- The output member of a servo: it takes torque from a pinion, turns the user's horn and drives a position sensor.
- Datum: underside of the lower bearing, z up, mm.
- Bearings 6 × 10 × 2.5. The lower one, z 0 to 2.5, has its bore on a fixed spigot. The upper one, z 6.3 to 8.8, has its outer ring in the case.
- Pinion: 13 teeth, module 0.4, 20°, shift +0.5, 11 away, z 1.35 to 4.55. Above it a Ø14.76 wheel fills z 4.55 to 6.05.
- Horn: 25-tooth spline, 5.9 across, z 10.4 to 13.6, with an M3 screw needing 4 of thread.
- Sensor sleeve, from below: Ø5.26, sides cut to 4.66, z 2.75 to 5.7, flat 1.8 from the axis, at mid-travel +90° about z from the pinion.
- Fixed stop faces, from z 4.6 up, lie 1.55 past the axis toward the pinion, more than 5 out on each side. Stop at 95° each way.
- 1.01 N m stalled. 200,000 a year.

Wheel, shaft, spline, stop and sensor socket must keep their angles to one another, so they are one piece. An off-centre lug and a blind flatted socket cannot be turned, which points to metal-injection moulding. Stainless 420 hardens at the teeth, where 120 N acts. The bearing seats are finished by machining.

The wheel has 42 teeth on a 2.9 mm face. Its hub holds the lower bearing's outer ring in a 9.99 mm recess, which saves height. Above, the neck is 6.8 mm across and passes the neighbouring wheel by 0.22 mm. It ends 0.1 mm below the upper bearing, so the balls are never clamped. The 5.99 mm journal slips through that bearing.

The 2 mm lug stands at 6.3 mm radius. At stall it takes 160 N, about 350 MPa at its root if the stop touches its tip. The socket is 5.2 × 4.6 mm, a press fit for the sleeve. The M3 hole has 5 mm of thread and ends 1.3 mm above the socket.

The model, in build123d:

```python
"""Output gear. The underside of the lower bearing, the brief's datum, lies at z = 14.8 here; the pinion lies toward +x."""

import math
from build123d import *

OUTPUT_WHEEL = (0.4, 42, -0.5, 0.04)
PRESSURE_ANGLE = 20


def tip_d(gear):
    module, teeth, shift, _ = gear
    return module * (teeth + 2 + 2 * shift)


def root_d(gear):
    return tip_d(gear) - 4.5 * gear[0]


OUTPUT_WHEEL_Z = (16.15, 19.05)
END_PLAY = 0.1
SEAT_LEAD_IN = 0.3
LEAD_IN = 0.15
SPLINE_TEETH, SPLINE_D, SPLINE_ROOT_D = 25, 5.9, 5.15  # standard 25T servo spline
SPLINE_LAND, SPLINE_Z, SPLINE_CHAMFER, SPLINE_RUN_OUT = 0.1, (25.2, 28.4), 0.2, 0.5
HORN_SCREW, HORN_TAP_DRILL, HORN_SINK_D = 3, 2.5, 3.2  # M3 horn screw
HORN_THREAD_L, HORN_DRILL_L = 5, 6.6
BEARING_BORE, BEARING_D, BEARING_W = 6, 10, 2.5  # MR106
BEARING_RELIEF_D = 8.4
BEARING_RELIEF = 0.2
LOWER_BEARING_Z, UPPER_BEARING_Z = 14.8, 21.1
NECK_Z = UPPER_BEARING_Z - END_PLAY
JOURNAL_D = BEARING_BORE - 0.01
RECESS_D = BEARING_D - 0.01
NECK_D = 6.8
HUB_D = 14.6
STOP_R, STOP_LUG_D, STOP_LUG_Z = 6.3, 2, 20.75
SOCKET, SOCKET_Z = (5.2, 4.6, 2), (LOWER_BEARING_Z + BEARING_W + BEARING_RELIEF, 20.5)
ON_BASE = (Align.CENTER, Align.CENTER, Align.MIN)
HANGING = (Align.CENTER, Align.CENTER, Align.MAX)


def level(z):
    return Plane.XY.offset(z)


def height(span):
    return span[1] - span[0]


def teeth_sketch(gear, z):
    """Involute teeth at height z, the first tooth on +x."""
    module, teeth, shift, backlash = gear
    pressure = math.radians(PRESSURE_ANGLE)
    base, root, tip = module * teeth / 2 * math.cos(pressure), root_d(gear) / 2, tip_d(gear) / 2
    at_pitch = (math.pi / 2 + 2 * shift * math.tan(pressure) - backlash / module) / teeth

    def half_tooth(r):
        roll = math.acos(min(base / r, 1))
        return at_pitch + (math.tan(pressure) - pressure) - (math.tan(roll) - roll)

    def point(tooth, r, angle):
        turn = angle + 2 * math.pi * tooth / teeth
        return r * math.cos(turn), r * math.sin(turn)

    foot = max(base, root)
    flank = [(r, half_tooth(r)) for r in (foot, 0.6 * foot + 0.4 * tip, tip)]
    half_foot = half_tooth(foot)
    with BuildSketch(level(z)) as sketch:
        with BuildLine():
            for k in range(teeth):
                rising, falling = ([point(k, r, side * a) for r, a in flank] for side in (-1, 1))
                ThreePointArc(*rising)
                ThreePointArc(rising[-1], point(k, tip, 0), falling[-1])
                ThreePointArc(*falling)
                Line(point(k, root, half_foot), point(k + 1, root, -half_foot))
                if base > root:
                    Line(point(k, root, -half_foot), rising[0])
                    Line(falling[0], point(k, root, half_foot))
        make_face()
    return sketch.sketch


def spline_outline():
    """Corners of the spline's vee teeth, one tooth on +y."""
    points = []
    for k in range(2 * SPLINE_TEETH):
        r = (SPLINE_ROOT_D if k % 2 else SPLINE_D) / 2
        for side in (-1, 1):
            angle = math.pi / 2 + math.pi * k / SPLINE_TEETH + side * SPLINE_LAND / 2 / r
            points.append((r * math.cos(angle), r * math.sin(angle)))
    return points


def shaft_profile():
    """The turned shaft of the output gear, (radius, z) from the neck to the spline's end."""
    journal = JOURNAL_D / 2
    return [(NECK_D / 2, NECK_Z), (journal, NECK_Z), (journal, SPLINE_Z[1] - SPLINE_CHAMFER), (journal - SPLINE_CHAMFER, SPLINE_Z[1])]


def recess_profile():
    """The seat of the lower bearing under the output gear, (radius, z) from the axis to the hub's face."""
    seat_z, seat_r = LOWER_BEARING_Z + BEARING_W, RECESS_D / 2
    return [
        (0, seat_z + BEARING_RELIEF), (BEARING_RELIEF_D / 2, seat_z + BEARING_RELIEF), (BEARING_RELIEF_D / 2, seat_z),
        (seat_r, seat_z), (seat_r, LOWER_BEARING_Z + SEAT_LEAD_IN), (seat_r + SEAT_LEAD_IN, LOWER_BEARING_Z),
    ]


def flatted(section, z):
    """A circle at height z, cut back at both sides and by one flat toward +y."""
    d, width, flat = section
    with BuildSketch(level(z)) as sketch:
        Circle(d / 2)
        with Locations((0, flat)):
            Rectangle(width, 2 * d, align=(Align.CENTER, Align.MAX), mode=Mode.INTERSECT)
    return sketch.sketch


def output_body(recess, shaft):
    """Hub, wheel, neck and stop lug of the output gear, with the socket of the sensor key, between two turned profiles."""
    with BuildPart() as body:
        extrude(teeth_sketch(OUTPUT_WHEEL, OUTPUT_WHEEL_Z[0]), amount=height(OUTPUT_WHEEL_Z))
        Cylinder(HUB_D / 2 - 1, 2 * OUTPUT_WHEEL_Z[1], mode=Mode.SUBTRACT)
        with BuildSketch(Plane.XZ):
            Polygon(*recess, (HUB_D / 2, recess[-1][1]), (HUB_D / 2, OUTPUT_WHEEL_Z[1]), (NECK_D / 2, OUTPUT_WHEEL_Z[1]), *shaft, (0, shaft[-1][1]), align=None)
        revolve(axis=Axis.Z)
        with Locations((-STOP_R, 0, OUTPUT_WHEEL_Z[1])):
            Cylinder(STOP_LUG_D / 2, STOP_LUG_Z - OUTPUT_WHEEL_Z[1], align=ON_BASE)
        extrude(flatted(SOCKET, SOCKET_Z[0]), amount=height(SOCKET_Z), mode=Mode.SUBTRACT)
        chamfer([e for e in body.edges().filter_by_position(Axis.Z, SOCKET_Z[0] - 0.01, SOCKET_Z[0] + 0.01) if math.hypot(*tuple(e @ 0.5)[:2]) < NECK_D / 2], LEAD_IN)
    return body.part


body = output_body(recess_profile(), shaft_profile())
with BuildPart() as spline_gaps:
    with BuildSketch(level(SPLINE_Z[0])):
        Circle(SPLINE_D)
        Polygon(*spline_outline(), align=None, mode=Mode.SUBTRACT)
    extrude(amount=height(SPLINE_Z))
    with Locations((0, 0, SPLINE_Z[0])):
        Cone(BEARING_BORE / 2 + 0.05, SPLINE_ROOT_D / 2 - 0.05, SPLINE_RUN_OUT, align=ON_BASE, mode=Mode.SUBTRACT)
with BuildPart() as gear:
    add(body)
    add(spline_gaps.part, mode=Mode.SUBTRACT)
    # Hole for the horn screw
    with Locations((0, 0, SPLINE_Z[1])):
        Cylinder(HORN_TAP_DRILL / 2, HORN_DRILL_L, align=HANGING, mode=Mode.SUBTRACT)
        Cylinder(HORN_SCREW / 2, HORN_THREAD_L, align=HANGING, mode=Mode.SUBTRACT)
        Cone(HORN_SCREW / 2, HORN_SINK_D / 2, (HORN_SINK_D - HORN_SCREW) / 2, align=HANGING, mode=Mode.SUBTRACT)

result = gear.part
```
